- When a drone's rotor arm is folded, a snap catch holds its tube. This part carries that catch out from the frame's side rail.
- Datum: the folded tube's axis; x points away from the rail, z runs along the tube.
- Rail: a flat face at x -101.6. Two M5 screws enter it along x, at y 76.5, z ±8.5.
- Catch: its foot is 14 mm square in y and z and ends at x -47.3. An M4 bolt crosses it along y at x -40.5; head and nut seat at y ±11.
- The tube snaps in and out along x with about 60 N.
- Outdoors, with crop chemicals and transport shocks.
- 80,000 a year.

The catch sits 76 mm to one side of the screws, so snapping the tube in twists the foot of the post with 60 x 76.5 = 4.6 N m. Glass-filled nylon bears that easily, and at 80,000 a year one moulding replaces a bent and drilled bracket.

A 4 mm plate, 34 mm high and 32 wide, lies on the rail. When the tube is pulled out, it pries over its far edge: 60 x 93.5 / 17 = 330 N, shared by two screws. A slanting strut leads from the plate to a fork whose two 3.9 mm prongs take the catch's foot, so the bolt clamps it between them. A 3 mm web along the middle stiffens plate and strut, and still leaves room for the screw heads on both sides.

The post narrows from 32 mm at the plate to 14 at the fork. It parts on the web's mid-plane, with draft both ways; side cores form the screw and bolt holes.

The part in CadQuery (millimetres):

```python
"""Clip post. Carries a catch out from the rail to where the folded arm lies: a plate, a strut and a fork on one web."""

import math
import cadquery as cq

DRAFT = 1
RIB_DRAFT = 0.6
CLEAR = {3: 3.4, 4: 4.5, 5: 5.5, 6: 6.6, 8: 8.4}
CANT, SWEEP, FOLD = 10, 40, 128
CORNER_X, REAR_BEAM, FRONT_BEAM = 180, (-286, 367), (228, 504)
RAIL_X = 140
RAIL_W = 30
RAIL_SEAT = 23.4
PIN_AT = (12, 38)
CATCH_X = 136
CATCH_W = 14
CATCH_FOOT = 47.5
CATCH_BOLT = 40.5
CATCH_GRIP = 11
POST_W, POST_H, POST_SCREW = 32, 34, 8.5


def point(frame, x=0, y=0, z=0):
    return cq.Vector(*(frame * cq.Location((x, y, z))).toTuple()[0])


def slope(degrees):
    return math.tan(math.radians(degrees))


SIDES = (1, -1)
rear_beam, front_beam = (cq.Location((0, *at), (1, 0, 0), -CANT) for at in (REAR_BEAM, FRONT_BEAM))
rail_run = point(front_beam, y=-RAIL_SEAT) - point(rear_beam, y=RAIL_SEAT)
RAIL_RISE = math.degrees(math.atan2(rail_run.z, rail_run.y))
RAIL_MITRE = RAIL_RISE + CANT
hinge_in_corner = cq.Location((0, 0, 0), (0, 0, 1), -SWEEP)
folded = cq.Location((*PIN_AT, 0), (0, 0, 1), FOLD) * cq.Location((-PIN_AT[0], -PIN_AT[1], 0))
folded_catch = point(hinge_in_corner * folded, CATCH_X + 2 * CATCH_W) - cq.Vector(0.25, 0, 0)  # the folded tube lies a little off the rail, and meets the edge of its catch
POST_RISE = (folded_catch.y - RAIL_SEAT) * slope(RAIL_MITRE)
POST_REACH = folded_catch.x + CORNER_X - RAIL_X - RAIL_W / 2


def parted(points, height, draft=DRAFT):
    """Extrudes a counterclockwise outline by height both ways from a parting line at z = 0, with draft and sharp corners."""
    base = [cq.Vector(x, y, 0) for x, y in points]
    end = []
    for i, corner in enumerate(base):
        u = (corner - base[i - 1]).normalized()
        v = (base[(i + 1) % len(base)] - corner).normalized()
        inset = (v - u) * (height * slope(draft) / u.cross(v).z)
        end.append(corner + inset + cq.Vector(0, 0, height))
    sides = [[base[i - 1], base[i], end[i], end[i - 1]] for i in range(len(base))]
    faces = [cq.Face.makeFromWires(cq.Wire.makePolygon(loop, close=True)) for loop in [base, end, *sides]]
    half = cq.Solid.makeSolid(cq.Shell.makeShell(faces))
    return cq.Workplane(obj=half).mirror("XY", union=True)


back, seat, w, out = -POST_REACH, -CATCH_FOOT, CATCH_W / 2 + 0.1, CATCH_GRIP
knee, top = POST_RISE - POST_H / 2, POST_RISE + POST_H / 2
shoulder = [(seat, out), (seat - 4, out)]

piece = parted([(back, top), (back, knee), (seat - 4, -out), (seat + 14, -out), (seat + 14, -w), (seat, -w), (seat, w), (seat + 14, w), (seat + 14, out),
                shoulder[1], (seat - 4, 6 - out), (back + 4, knee + 0.5), (back + 4, top)], POST_W / 2, draft=RIB_DRAFT)
plan = (
    cq.Workplane("XZ")
    .polyline([(back, -POST_W / 2), (back + 4, -POST_W / 2), (seat + 14, -w), (seat + 14, w), (back + 4, POST_W / 2), (back, POST_W / 2)])
    .close()
    .extrude(2 * top, both=True)
)
web = parted([(back + 2, top - 1), (back + 2, knee), (seat - 3, 2 - out), (seat - 2, out - 1), shoulder[0]], 1.5)
post_holes = (
    cq.Workplane("YZ", origin=(back - 1, 0, 0))
    .pushPoints([(POST_RISE, s * POST_SCREW) for s in SIDES])
    .circle(CLEAR[5] / 2)
    .extrude(6)
)
catch_hole = cq.Workplane("XZ").center(-CATCH_BOLT, 0).circle(CLEAR[4] / 2).extrude(2 * out, both=True)

result = piece.intersect(plan).union(web).cut(post_holes).cut(catch_hole)
```
